This side cover of a network jack swings on an upright axis, the datum, and must drive a wire carrier 3 mm home against 100 N when fingers squeeze it, with 100 N at most, 19 mm behind the axis. Its hinge sockets, 2.6 mm wide and 1.3 mm deep, sink into faces 10 mm above and below mid-height, and are open to the front until the jack's housing shuts them; the carrier's rear face ends 13.25 mm back, with a 1.5 mm corner radius and its side 0.4 mm outboard, and the jack's sides, 20 mm high, end 6.15 mm back. An opposite cover meets it 6.55 mm inboard, sends cams across at 6.1 to 7.4 mm from mid-height, and reaches over with two sprung loops that must lock: eyes 16.35 to 19.35 mm back, undersides 12.8 mm from mid-height, catch edges 0.05 mm outboard. An 8.5 mm cable leaves at the rear, and the next jack allows 2.9 mm outboard; 500,000 a year, V-0.

The part has to carry 100 N from cam to hinge in a thin shell. It is PC V0, drawn sideways in a mould without slides, with a 1.1 mm side wall and roofs about 2 mm thick.

Two cam webs, 1.3 mm thick, lie 4.6 to 5.9 mm from mid-height and so pass the opposite cams by 0.2 mm. Their edge is a spiral that grows from 12.55 to 14.75 mm radius over 24 degrees, then runs straight across the seam. This long swing lowers the finger force.

Moulded pegs of 2.4 mm turn in the sockets. With 50 N each on a 0.7 mm lever, they bend at 35 / 1.36 = 26 MPa.

A tooth on each roof ramps up 1.3 mm from the seam, lifts the loop as the cover shuts and catches it by 0.7 mm. The teeth narrow toward their catches so that the mould can shut there. Small notches at the roof's edge let a fingernail lift the loops.

The part in FreeCAD (millimetres):

```python
"""Tooth wing, the side cover with the teeth.

The origin is at mid-height on the jack's plug face, midway between the two covers; x points to the plug, y outboard.
The hinge axis, the brief's datum, stands at x = -14.25, y = 6.55. The manager is the wire carrier, the white body the jack's.
"""

import FreeCAD as App
import Part
from FreeCAD import Vector
from math import cos, radians, sin, tan

DRAFT, SHUT = 0.5, 3  # degrees: usual draft, and the lean of faces along which a mould's halves shut on each other
SLOPE = tan(radians(DRAFT))
WALL, PLAY, EDGE, LAP, LEAD = 1.1, 0.1, 0.4, 0.2, 0.5  # usual wall, play a side, edge radius, overlap of features, lead-in
CORE_Z = 10
TOWER_X = -25.9
CABLE_D = 8.8
WING_X, WING_Y, WING_Z, REAR_WALL, SEAM = (-36, -20.6), 8.55, (CORE_Z + PLAY, 12.2), 1.5, 0.15
INSIDE_Y = WING_Y - WALL  # leaves 0.5 beside the manager for the wires' cut ends
ROOF_FRONT, BAND_X, BAND_Z, BAND_R = -18.2, (-26.7, -18.5), 13.1, 0.8
PAD_X, STEP = (-23.6, -19.8), 0.15
EAR_X, EAR_R, DIMPLE_X, DIMPLE_D = -14, 2, -15.3, 1.3
PIVOT_X, PIVOT_Y, PEG_D, PEG_L = -14.25, WING_Y - EAR_R, 2.4, 1.3  # pivot pegs
RECESS_X, RECESS_Z, RECESS_DEPTH = -33.8, (6, 10.7), 0.7
CAM = [(-5, 12.55), (7, 13.55), (19, 14.75)]  # spiral about the pivot, in degrees and radii: 70 N on the wings seat eight wires of 25 N
TOOTH_CAM_Z = (4.6, 5.9)
CAM_END = -3.2
CAM_TIP = 2
LOOP_Z = (12.8, 14)
EYE_X = (-33.6, -30.6)
EYE_Y = -6.6
NAIL_NOTCH = 0.5
TOOTH_Z, TOOTH_X = 13.5, (EYE_X[0] + LAP, EYE_X[1] - LAP)  # teeth for the loops, widest at the seam
CORNER_R = WALL / 2  # inside corners between the walls, and the collar's root
FLANGE_L = 1


def both(half):
    return -half, half


def mirrored(shape):
    """The mirror image across z = 0."""
    return shape.mirror(Vector(0, 0, 0), Vector(0, 0, 1))


def block(x, z, y, taper=0, flip=False):
    """A block from y[0] to y[1], which narrows on the way; flip adds its mirror image across z = 0."""
    inset = abs(y[1] - y[0]) * tan(radians(taper))
    low, high = (0, inset) if y[1] > y[0] else (inset, 0)
    solid = Part.makeWedge(
        x[0] + low, min(y), z[0] + low, z[0] + high, x[0] + high,
        x[1] - low, max(y), z[1] - low, z[1] - high, x[1] - high,
    )
    return Part.makeCompound([solid, mirrored(solid)]) if flip else solid


def shell_outline(y, inset=0):
    """The outline of the shell with its raised band, drawn in by the draft's inset."""
    back, front, z = WING_X[0] + inset, -2 * WALL - inset, WING_Z[1] - inset
    band_back, band_front, band_z = BAND_X[0] + inset, BAND_X[1] - inset, BAND_Z - inset
    corner_r, band_r = EDGE + PLAY - inset, BAND_R - inset
    lower = [
        (back, -z, corner_r),
        (band_back, -z, 0),
        (band_back, -band_z, band_r),
        (band_front, -band_z, band_r),
        (band_front, -z, 0),
        (front, -z, corner_r),
    ]
    upper = [(x, -v, r) for x, v, r in reversed(lower)]
    corners = lower + upper
    points = [Vector(x, y, v) for x, v, r in corners]
    edges = []
    for i, point in enumerate(points):
        following = (i + 1) % len(points)
        r, next_r = corners[i][2], corners[following][2]
        arriving = (point - points[i - 1]).normalize()
        leaving = (points[following] - point).normalize()
        if r:
            middle = point + (leaving - arriving) * (r * (1 - cos(radians(45))))
            edges.append(Part.Arc(point - arriving * r, middle, point + leaving * r).toShape())
        edges.append(Part.LineSegment(point + leaving * r, points[following] - leaving * next_r).toShape())
    return Part.Wire(edges)


def wing_room():
    """The inside of a wing's shell."""
    room = block((WING_X[0] + REAR_WALL, 0), both(WING_Z[0] + (PIVOT_Y - SEAM) * SLOPE), (SEAM, INSIDE_Y), DRAFT)
    edges = [e for e in room.Edges if e.CenterOfMass.y > SEAM + PLAY and e.CenterOfMass.x < PIVOT_X]
    return room.makeFillet(CORNER_R, edges)


def before_ears():
    """The room in front of the roofs, which run out into round ears."""
    reach, z = WING_Y - 2 * EAR_R, -LOOP_Z[1]
    ear = Part.Arc(
        Vector(EAR_X, reach, z), Vector(EAR_X + EAR_R, WING_Y - EAR_R, z), Vector(EAR_X, WING_Y, z)
    ).toShape()
    rest = Part.makePolygon([
        Vector(EAR_X, WING_Y, z),
        Vector(0, WING_Y, z),
        Vector(0, 0, z),
        Vector(ROOF_FRONT - PLAY, 0, z),
        Vector(ROOF_FRONT, reach, z),
        Vector(EAR_X, reach, z),
    ])
    return Part.Face(Part.Wire([ear] + rest.Edges)).extrude(Vector(0, 0, 2 * LOOP_Z[1]))


def peg():
    """The upper pivot peg, with a radius at its root."""
    centre = Vector(PIVOT_X, PIVOT_Y, WING_Z[0])
    r, root = PEG_D / 2, PLAY / 2
    bend = LAP * cos(radians(45))
    curve = [(r, root - LAP), (r + LAP - bend, root - LAP + bend), (r + LAP, root)]
    outline = [
        (r + LAP, root), (r + EDGE, root), (r + EDGE, EDGE), (0, EDGE), (0, -PEG_L), (r, -PEG_L), (r, root - LAP)
    ]
    arc = Part.Arc(*[centre + Vector(x, 0, z) for x, z in curve]).toShape()
    rest = Part.makePolygon([centre + Vector(x, 0, z) for x, z in outline])
    return Part.Face(Part.Wire([arc] + rest.Edges)).revolve(centre, Vector(0, 0, 1), 360)


def cams(z):
    """Two webs whose spiral edges drive the manager home; they run on straight across the seam, for a long swing."""
    spiral = [
        Vector(PIVOT_X - r * cos(radians(angle)), PIVOT_Y - r * sin(radians(angle)), -CORE_Z) for angle, r in CAM
    ]
    side, end, wall = spiral[0].y, spiral[-1].x, WING_X[0] + REAR_WALL
    rest = Part.makePolygon([
        spiral[2],
        Vector(end - PLAY, CAM_END, -CORE_Z),
        Vector(end - CAM_TIP, CAM_END, -CORE_Z),
        Vector(wall, LEAD, -CORE_Z),
        Vector(wall - EDGE, LEAD, -CORE_Z),
        Vector(wall - EDGE, side, -CORE_Z),
        spiral[0],
    ])
    outline = Part.Wire([Part.Arc(*spiral).toShape()] + rest.Edges)
    plan = Part.Face(outline).extrude(Vector(0, 0, 2 * CORE_Z))
    tips = [e for e in plan.Edges if e.BoundBox.ZLength > CORE_Z and e.BoundBox.YMax < CAM_END + PLAY]
    plan = plan.makeFillet(LEAD, tips)
    return block((wall - EDGE, TOWER_X), z, (side, CAM_END), DRAFT, flip=True).common(plan)


def collar(tip):
    """Half a collar round the cable, still without its bore."""
    root, rim = WING_X[0] + EDGE, CABLE_D / 2 + WALL
    outline = [(root, 0), (root, rim), (tip + LAP, rim), (tip, rim - LAP), (tip, 0), (root, 0)]
    profile = Part.Face(Part.makePolygon([Vector(x, 0, z) for x, z in outline]))
    solid = profile.revolve(Vector(0, 0, 0), Vector(1, 0, 0), 360)
    return solid.common(block((tip - WALL, root + WALL), both(2 * rim), (SEAM, 2 * rim)))


def wing_shell(cam_z, collar_end):
    """The wing without its teeth, drawn on the +y side."""
    back, reach, rim = WING_X[0], WING_Y - 2 * EAR_R, CABLE_D / 2 + WALL

    # shell with its raised band
    depth = WING_Y - SEAM
    wing = Part.makeLoft([shell_outline(SEAM), shell_outline(WING_Y, depth * SLOPE)], True, True)
    wing = wing.makeFillet(EDGE - PLAY, [e for e in wing.Edges if e.BoundBox.YMin > WING_Y - PLAY])

    # the collar's root
    wing = wing.fuse(collar(collar_end)).removeSplitter()
    around = App.BoundBox(back - PLAY, 0, -rim - PLAY, back + PLAY, rim + PLAY, rim + PLAY)
    wing = wing.makeFillet(CORNER_R, [e for e in wing.Edges if around.isInside(e.BoundBox)])

    # half of the cable hole
    wing = wing.cut(
        Part.makeCylinder(
            CABLE_D / 2, back + REAR_WALL + LAP - collar_end, Vector(collar_end, 0, 0), Vector(1, 0, 0)
        )
    )

    # flat pad on the band
    wing = wing.fuse(block(PAD_X, both(BAND_Z + STEP), (SEAM, PIVOT_Y), DRAFT))

    # stock for the ears' inner half, which stands a step above the outer
    wing = wing.fuse(block((PAD_X[1], -WALL), both(WING_Z[1] + STEP), (SEAM, PIVOT_Y), DRAFT))
    wing = wing.removeSplitter().cut(before_ears()).cut(wing_room())

    # cut-out for the white body, which widens outward
    grow = (WING_Y - PIVOT_Y) * SLOPE
    wing = wing.cut(block((WING_X[1] - grow, grow), both(WING_Z[0] + grow), (WING_Y, PIVOT_Y), DRAFT))

    # ejector seats
    for z in both(sum(WING_Z) / 2):
        wing = wing.cut(Part.makeCylinder(DIMPLE_D / 2, STEP, Vector(DIMPLE_X, reach, z), Vector(0, 1, 0)))
    wing = wing.fuse(peg()).fuse(mirrored(peg()))

    # the wall steps in behind the recesses at the rear edge
    wing = wing.fuse(
        block(
            (back + WALL, RECESS_X + WALL),
            (cam_z[0] + LAP, WING_Z[0] + EDGE),
            (INSIDE_Y, INSIDE_Y - RECESS_DEPTH),
            flip=True,
        )
    )
    recess = block((back - WALL, RECESS_X), RECESS_Z, (WING_Y, WING_Y - RECESS_DEPTH), flip=True)
    recess = recess.makeFillet(EDGE, [e for e in recess.Edges if e.BoundBox.YLength > RECESS_DEPTH / 2])
    wing = wing.cut(recess)
    return wing.fuse(cams(cam_z)).removeSplitter()


catch = -EYE_Y - PLAY / 2

# ramped teeth for the loops, which narrow toward their catches
teeth = []
for side in (-1, 1):
    seat, top = side * (WING_Z[1] - LAP), side * TOOTH_Z
    outline = [
        (catch, seat), (catch, top), (catch - EDGE, top), (SEAM, side * WING_Z[1]), (SEAM, seat), (catch, seat)
    ]
    profile = Part.Face(Part.makePolygon([Vector(TOOTH_X[0], y, z) for y, z in outline]))
    teeth.append(profile.extrude(Vector(TOOTH_X[1] - TOOTH_X[0], 0, 0)))
teeth = Part.makeCompound(teeth).common(block(TOOTH_X, both(LOOP_Z[1] + WALL), (SEAM, WING_Y), SHUT))

wing = wing_shell(TOOTH_CAM_Z, WING_X[0] - FLANGE_L).fuse(teeth)

# notches for the fingernail that lifts a loop
wing = wing.cut(
    block((EYE_X[0] - LAP, EYE_X[1] + LAP), (WING_Z[1] - NAIL_NOTCH, WING_Z[1]), (WING_Y, catch), flip=True)
)

result = wing.removeSplitter()
Part.show(result)
```
